Rotor shaft for a hybrid stepper that drives a gear. All positions are from the rear face of the rear bearing, toward the gear.

- Bearings: two with 10 mm bore, 8 wide, at 0 to 8 and 64.5 to 72.5.
- Rotor: 12 mm bore, from 9 to 61, made of toothed steel stacks with axially magnetised rings between them. A 4 × 4 × 45 key, middle at 35, lines up the stacks, whose keyways are 1.8 deep.
- Gear sleeve: 8 mm bore, from 72.5 to 94, with a key 3 wide and 10 long, middle at 87, whose foot is 2.5 mm from the axis.
- An M3 screw in the front end, reaching 7 mm in, clamps the sleeve against the front bearing.
- Sensor magnet, 6 × 2.5, in the rear end, its face at −3.75.
- 2 N m, 600 rpm, 90 N of thrust.
- The rotor runs in a 0.1 mm air gap.
- 1,000 a year.

A magnetic shaft would bridge the rotor's magnets and rob the air gap of flux, so this is austenitic 303, which also turns well. It is turned from each end; then journals, rotor seat and nose are ground between the same centres, because the 0.1 mm gap leaves little for runout. The front centre is a 60° countersink in the mouth of the M3 thread, 4.5 mm across, because a centre can't run true on a thread's bare edge. Down to the 2.5 mm core it is 1.7 mm deep, and it leaves the screw 5.3 mm of full thread.

The journals are 10.005 mm, slightly tight in the bearings. The rotor seat is 11.98 mm, sliding for bonding, and its front end is the shoulder for the front bearing. A 14 mm collar, 1 mm thick, separates rear bearing and rotor.

The nose is 7.98 mm and starts 0.3 mm inside the front bearing, so the sleeve lands on the bearing ring. Torsion there is 16 × 2,000 / (π × 7.98³) = 20 MPa before the keyseat's notch effect. The 1.5 mm deep keyseat leaves 1 mm to the M3 thread.

The tail has a 6.1 mm pocket, 2.5 deep, for the magnet.

The model, in CadQuery:

```python
"""Shaft, front end up. Its tail's end lies on z = 0, so the rear face of the rear bearing is at z = 3.75."""

import math
import cadquery as cq

EDGE = 0.3  # broken edge
LEAD = 0.5  # lead-in chamfer
SLIP = 0.02  # off the diameter of a shaft in a hub
PITCH = {2.5: 0.45, 3: 0.5, 4: 0.7, 5: 0.8, 6: 1, 8: 1.25}  # ISO coarse threads
TAP_DRILL = {2.5: 2.05, 3: 2.5, 4: 3.3, 5: 4.2, 6: 5, 8: 6.8}
DRILL_POINT = 140
TAP_LEAD = 2.5  # pitches at a tap's tip that cut no full thread
SCREW_OVER = 0.5  # tolerance on a screw's length
TAP_PAST = {m: round(TAP_LEAD * pitch + SCREW_OVER, 1) for m, pitch in PITCH.items()}  # a blind thread, beyond its screw's tip
KEY_W = 3
KEY_L = 10
KEY_SEAT = 1.5
KEY_FROM_END = 7  # to its middle
RETAINER_T = 2.5
RETAINER_M = 3
RETAINER_GAP = 0.5  # to the shaft's end
RETAINER_SCREW_L = 10
RETAINER_THREAD = RETAINER_SCREW_L - RETAINER_T - RETAINER_GAP + TAP_PAST[RETAINER_M]
FRONT_BELL_H = 12
STACK_H = 52
REAR_BELL_H = 12
BEARING_BORE = 10
BEARING_W = 8
FRONT_BEARING_AT = 3.5  # from the stator; both outer rings slide in H6 seats
REAR_FLOOR = 1.3
WAVE_WASHER_H = 1.7
ROTOR_BORE = 12
ROTOR_KEY_W, ROTOR_KEY_L = 4, 45  # DIN 6885; clocks all three toothed parts
ROTOR_KEY_SEAT = 2.5
SHAFT_D = 8
SHAFT_OUT = 21  # from the motor's face
FRONT_CENTRE_D, FRONT_CENTRE_ANGLE = 4.5, 60  # in the mouth of the M3 thread, for grinding
SHAFT_COLLAR_D = 14  # between the rear bearing and the rotor
BEARING_TIGHT = 0.005  # k5; the bearings are C3
TAIL_D = 9
TAIL_MAGNET_H = 2.5
TAIL_POCKET_D = 6.1
SENSOR_H, SENSOR_GAP = 1.75, 1.5  # SO-8; it reads from 1 to 3 away
BOARD_POST_H = 4
COVER_H = 19
STATOR_Z = COVER_H + REAR_BELL_H
MOTOR_FACE_Z = STATOR_Z + STACK_H + FRONT_BELL_H
FRONT_BEARING_Z = STATOR_Z + STACK_H + FRONT_BEARING_AT
SLEEVE_Z = FRONT_BEARING_Z + BEARING_W
REAR_BEARING_Z = COVER_H + REAR_FLOOR + WAVE_WASHER_H
BOARD_TOP = COVER_H - BOARD_POST_H
TAIL_Z = BOARD_TOP + SENSOR_H + SENSOR_GAP


def half_section(*corners):
    """Half section of a round piece. A corner is (diameter, height), with its chamfer as a third size."""
    points = []
    for i, (d, z, *size) in enumerate(corners):
        corner = cq.Vector(d / 2, z)
        if size:
            for near in (corners[i - 1], corners[(i + 1) % len(corners)]):
                along = (cq.Vector(near[0] / 2, near[1]) - corner).normalized()
                points.append(corner + along * size[0])
        else:
            points.append(corner)
    return cq.Workplane("XZ").polyline(points).close()


def drill_depth(m, thread):
    """Depth of the tap drill's full diameter under a blind thread."""
    return thread + 1.6 * PITCH[m]


def drill_tip(d):
    return d / 2 / math.tan(math.radians(DRILL_POINT / 2))


def tapped_hole(m, thread):
    """A blind thread with its drilled hole, down from the origin."""
    core, depth = TAP_DRILL[m], drill_depth(m, thread)
    tip = drill_tip(core)
    return half_section(
        (0, 0), (m, 0), (m, -thread), (core, -thread), (core, -depth), (0, -depth - tip)
    ).revolve(360, (0, 0, 0), (0, 1, 0))


SHAFT_L = MOTOR_FACE_Z + SHAFT_OUT - TAIL_Z
REAR_JOURNAL = REAR_BEARING_Z - LEAD - TAIL_Z
REAR_SHOULDER = REAR_BEARING_Z + BEARING_W - TAIL_Z
ROTOR_SHOULDER = STATOR_Z - TAIL_Z
ROTOR_KEY_AT = ROTOR_SHOULDER + STACK_H / 2
FRONT_SHOULDER = FRONT_BEARING_Z - TAIL_Z
NOSE_SHOULDER = SLEEVE_Z - EDGE - TAIL_Z  # short of the inner ring's face, which the sleeve clamps

nose, journal, seat = SHAFT_D - SLIP, BEARING_BORE + BEARING_TIGHT, ROTOR_BORE - SLIP
centre = TAIL_POCKET_D / 2 + EDGE - TAIL_MAGNET_H  # what is left of the centre hole under the magnet
front_centre = FRONT_CENTRE_D / 2 / math.tan(math.radians(FRONT_CENTRE_ANGLE / 2))  # to the cone's tip, which the thread cuts away
thread_m3 = tapped_hole(RETAINER_M, RETAINER_THREAD)

shaft = half_section(
    (0, TAIL_MAGNET_H + centre), (2 * centre, TAIL_MAGNET_H), (TAIL_POCKET_D, TAIL_MAGNET_H), (TAIL_POCKET_D, 0, EDGE), (TAIL_D, 0, EDGE), (TAIL_D, REAR_JOURNAL),
    (journal, REAR_JOURNAL, EDGE), (journal, REAR_SHOULDER), (SHAFT_COLLAR_D, REAR_SHOULDER), (SHAFT_COLLAR_D, ROTOR_SHOULDER), (seat, ROTOR_SHOULDER), (seat, FRONT_SHOULDER, EDGE),
    (journal, FRONT_SHOULDER), (journal, NOSE_SHOULDER, EDGE), (nose, NOSE_SHOULDER), (nose, SHAFT_L, LEAD), (FRONT_CENTRE_D, SHAFT_L), (0, SHAFT_L - front_centre)
).revolve(360, (0, 0, 0), (0, 1, 0))
for d, middle, length, width, depth in ((SHAFT_D, SHAFT_L - KEY_FROM_END, KEY_L, KEY_W, KEY_SEAT), (ROTOR_BORE, ROTOR_KEY_AT, ROTOR_KEY_L, ROTOR_KEY_W, ROTOR_KEY_SEAT)):
    keyway = cq.Workplane("YZ", origin=(d / 2 - depth, 0, middle)).slot2D(length, width, 90).extrude(depth)
    shaft = shaft.cut(keyway)
shaft = shaft.cut(thread_m3.translate((0, 0, SHAFT_L)))

result = shaft
```
